This closes the underside of a toy drone's front arm and carries a folding leg. Origin: rotor axis at the arm's underside, x outward, z up.
- The arm's screw seats are at z 2.4: (0, ±9.5) and (-36, 0), for 1.4 mm screws. The first two lie in ears that straddle the pod's wall, which is notched 4 mm wide below them. Its opening is 17.6 mm across at the pod and 7.8 mm along the beam; from x -48.8 to -52.7 the underside rises 4 mm, and from there on the opening is 3.6 mm wide.
- The motor, 7 x 20 mm, has its axis at z 6.9 and its front at x -9.3. It needs support, 1 mm for a foam pad beneath, and an air outlet.
- The rotor shaft's head, at z 2.8, may drop 0.15 mm at most.
- Two 0.8 mm leads must be pinched at x -44 against a rib ending at z 6.8.
- A clip-on guard snaps over something 0.55 mm beyond the arm's ears, which end at y ±11.4.
- The leg's eye, 5.6 mm wide, pivots at x -4, z -2.7 on a 1.4 x 10 mm screw, with friction. It presses up at x 2.5.
- 600,000 a year.

One plate can do all these jobs if it is moulded, and ABS matches the need for screw threads and stiffness. The plate is 1.2 mm thick, from z 1.2 to 2.4, and follows the step in the arm's underside.

Two cradles reach up to the motor's can, which leaves exactly 1 mm below it for the foam. Four slots, 1.4 x 4.6 mm, let the air out. A pip 0.25 mm high stands 0.15 mm under the shaft's head, and a rib up to z 6.2 stands under the leads. A rounded bead past each ear catches the guard.

That rib pinches the leads: it leaves 6.8 - 6.2 = 0.6 mm, and so squeezes them by 0.2 mm. A rib up to z 6.0 would leave 0.8 mm, which is their own diameter, and wouldn't hold them.

Below, two cheeks take the leg between them. One is 1.4 mm thick at the plate, with a clearance hole. The other is 3.1 mm there, with a pilot hole, so the 10 mm screw has 3 mm of thread. Tightening it draws the cheeks onto the leg, and that friction holds the leg when folded. The cross hole needs one stepped side core. Everything else draws vertically. The cheeks' flat faces are 6.3 mm deep and without draft would scuff or stick, so each has 0.5 degrees: the cheeks thin toward their free edge and stay 5.6 mm apart at the plate. At the screw they stand 0.07 mm further apart, which tightening it closes.

The part in build123d (millimetres):

```python
"""Leg cover. The front arms' cover, with two cheeks that a screw draws against the leg."""

import math
from functools import cache
from build123d import *

def tan(degrees):
    return math.tan(math.radians(degrees))


WALL = 1.0
DRAFT = 1.0
RIB_DRAFT = 0.7
STOUT = 1.2  # wall of covers, rims and small shells
PILOT = 1.1
CLEAR = 1.6
ARM_HALF = 5.0
ARM_DRAFT = 2
ROOT_LOW = 4
STEP_X = (-48.8, -52.7)
VENT_X = -10.8
VENT_PITCH = 4
NECK_CHANNEL = 3.6
POD_R = 9.9
POD_DRAFT = 2.7
EAR_Y = 9.5
EAR_R = 1.9
TUBE_LOW = 7.2
COVER_Z, COVER_END, COVER_SCREW_X, COVER_PLAY = 1.2, -57, -36, 0.1
COVER_TOP, COVER_SHIFT = COVER_Z + STOUT, 0.5  # on the slope its inner face lies this much further out
COVER_KNEE = STEP_X[0] + (STEP_X[1] - STEP_X[0]) * COVER_Z / ROOT_LOW
OUTLET_X, OUTLET = (*[VENT_X - k * VENT_PITCH for k in (1, 3, 4)], -31), (1.4, 4.6)  # slots in the cover, by which the cooling air leaves
SADDLE_X = (VENT_X - VENT_PITCH / 2, VENT_X - 3.5 * VENT_PITCH)
RELIEF_X, RELIEF_Z, LEAD_D = -44, 6.4, 0.8  # where arm and cover pinch the leads
LEAD_PINCH = 0.2  # by which the cover's rib squeezes them
MOTOR_D = 7
MOTOR_L = 20
MOTOR_X, MOTOR_Z = -9.3, 6.9
CRADLE_W, CRADLE_TOP = 6.6, 4.6
SHAFT_HEAD = (3, 0.6)
BUSH_FLANGE = (4.3, 0.4)
PIP_D, PIP_GAP = 1.6, 0.15  # under the shaft's head; it carries the resting rotor, so that the crown gear never sinks out of mesh
OIL_FILM = 0.02  # between the crown gear and the lower bush
CROWN_HUB = (3.4, TUBE_LOW - BUSH_FLANGE[1] - OIL_FILM)
BEAD = 0.55
BEAD_R = 1.4
LEG_W = 6.4
LEG_AXIS = (-4, -2.7)
LEG_EYE_W = 5.6
CHEEK_T = (1.4, 3.1)  # at the plate
CHEEK_R = 2.4
CHEEK_DRAFT = 0.5


def level(z):
    return Plane.XY.offset(z)


def pins(places, d, z0, z1, draft=DRAFT):
    """Round bosses or core pins, d across at z1 and growing toward their root at z0."""
    root = d / 2 + abs(z1 - z0) * tan(draft)
    with BuildPart() as pin:
        with Locations(*[(x, y, (z0 + z1) / 2) for x, y in places]):
            if draft:
                Cone(*((root, d / 2) if z1 > z0 else (d / 2, root)), abs(z1 - z0))
            else:
                Cylinder(d / 2, abs(z1 - z0))
    return pin.part


def ribs(places, size, z0, z1, draft=RIB_DRAFT):
    """Oblong ribs or cores, of that size at z1 and growing toward their root at z0."""
    grow = 2 * abs(z1 - z0) * tan(draft)
    with BuildPart() as rib:
        with BuildSketch(level(z0)):
            with Locations(*places):
                Rectangle(size[0] + grow, size[1] + grow)
        extrude(amount=z1 - z0, taper=draft)
    return rib.part


def across(profile, half=40.0, plane=Plane.XZ):
    """A side profile drawn out to both sides of its plane."""
    with BuildPart() as prism:
        with BuildSketch(plane):
            Polygon(*profile, align=None)
        extrude(amount=half, both=True)
    return prism.part


EARS = [(0, EAR_Y), (0, -EAR_Y)]
BEADS = [(0, s * (EAR_Y + EAR_R + BEAD - BEAD_R)) for s in (1, -1)]
COVER_SCREWS = [*EARS, (COVER_SCREW_X, 0)]
COVER_R = POD_R - WALL - COVER_TOP * tan(POD_DRAFT) - COVER_PLAY


def ear_tabs(z0, z1, grow=0.0):
    with BuildPart() as tabs:
        with BuildSketch(level(z0)):
            SlotCenterToCenter(2 * EAR_Y, 2 * (EAR_R + grow), rotation=90)
        extrude(amount=z1 - z0)
    return tabs.part


@cache
def make_arm_cover():
    """Closes the arm from below, cradles the motor, carries the guard's beads and pinches the leads."""
    top = COVER_TOP
    half = ARM_HALF - WALL - top * tan(ARM_DRAFT) - COVER_PLAY
    rise = ROOT_LOW - COVER_Z
    with BuildPart() as cover:
        add(across([(0, COVER_Z), (0, top), (COVER_KNEE + COVER_SHIFT, top), (STEP_X[1] + COVER_SHIFT, top + rise), (COVER_END, top + rise), (COVER_END, ROOT_LOW),
                    (STEP_X[1], ROOT_LOW), (COVER_KNEE, COVER_Z)], NECK_CHANNEL / 2 - 2 * COVER_PLAY))
        with BuildSketch(level(COVER_Z)):
            Rectangle(-STEP_X[0] - 2 * COVER_PLAY, 2 * (half - 0.1), align=(Align.MAX, Align.CENTER))
        extrude(amount=STOUT)
        add(pins([(0, 0)], 2 * COVER_R, COVER_Z, top, draft=0))
        add(ear_tabs(COVER_Z, top))
        add(pins(BEADS, 2 * BEAD_R, COVER_Z, top, draft=0))
        add(ribs([(RELIEF_X + 0.2, 0)], (STOUT, 5.6), top, RELIEF_Z - LEAD_D / 2 + LEAD_PINCH))
        add(ribs([(x, 0) for x in SADDLE_X], (WALL, CRADLE_W), top, CRADLE_TOP))
        with BuildSketch(Plane.YZ.offset(MOTOR_X)):
            with Locations((0, MOTOR_Z)):
                Circle(MOTOR_D / 2)
        extrude(amount=-MOTOR_L, mode=Mode.SUBTRACT)
        add(pins([(0, 0)], PIP_D, top, CROWN_HUB[0] - SHAFT_HEAD[1] - PIP_GAP, draft=30))
        with BuildSketch(level(COVER_Z)):
            with Locations(*[(x, 0) for x in OUTLET_X]):
                SlotOverall(OUTLET[1], OUTLET[0], rotation=90)
        extrude(amount=STOUT, mode=Mode.SUBTRACT)
        add(pins(COVER_SCREWS, CLEAR, COVER_Z, top, draft=0), mode=Mode.SUBTRACT)
    return cover.part


def leg_screw_hole(d, y0, y1):
    with BuildPart() as hole:
        with BuildSketch(Plane.XZ.offset(-y0)):
            with Locations(LEG_AXIS):
                Circle(d / 2)
        extrude(amount=y0 - y1)
    return hole.part


x, z = LEG_AXIS
low = 2 * z - 1  # clear below the cheeks
lean = (COVER_Z - low) * tan(CHEEK_DRAFT)
with BuildPart() as cover:
    # Two walls that thin downward, cut to the cheeks' outline
    for y, thick in ((LEG_EYE_W / 2 + CHEEK_T[0], CHEEK_T[0]), (-LEG_EYE_W / 2, CHEEK_T[1])):
        add(across([(y, COVER_Z), (y - thick, COVER_Z), (y - thick + lean, low), (y - lean, low)], 10, Plane.YZ))
    with BuildSketch(Plane.XZ.offset(-LEG_W)):
        with Locations(LEG_AXIS):
            Circle(CHEEK_R)
        Polygon((x - CHEEK_R, z), (x + CHEEK_R, z), (x + CHEEK_R + 0.4, COVER_Z), (x - CHEEK_R - 0.4, COVER_Z), align=None)
    extrude(amount=2 * LEG_W, mode=Mode.INTERSECT)
    add(pins([(0, 0)], 2 * COVER_R - 0.3, COVER_Z, low, draft=CHEEK_DRAFT), mode=Mode.INTERSECT)
    add(make_arm_cover())
    add(leg_screw_hole(CLEAR, 0, LEG_W), mode=Mode.SUBTRACT)
    add(leg_screw_hole(PILOT, -LEG_W, 0), mode=Mode.SUBTRACT)

result = cover.part
```
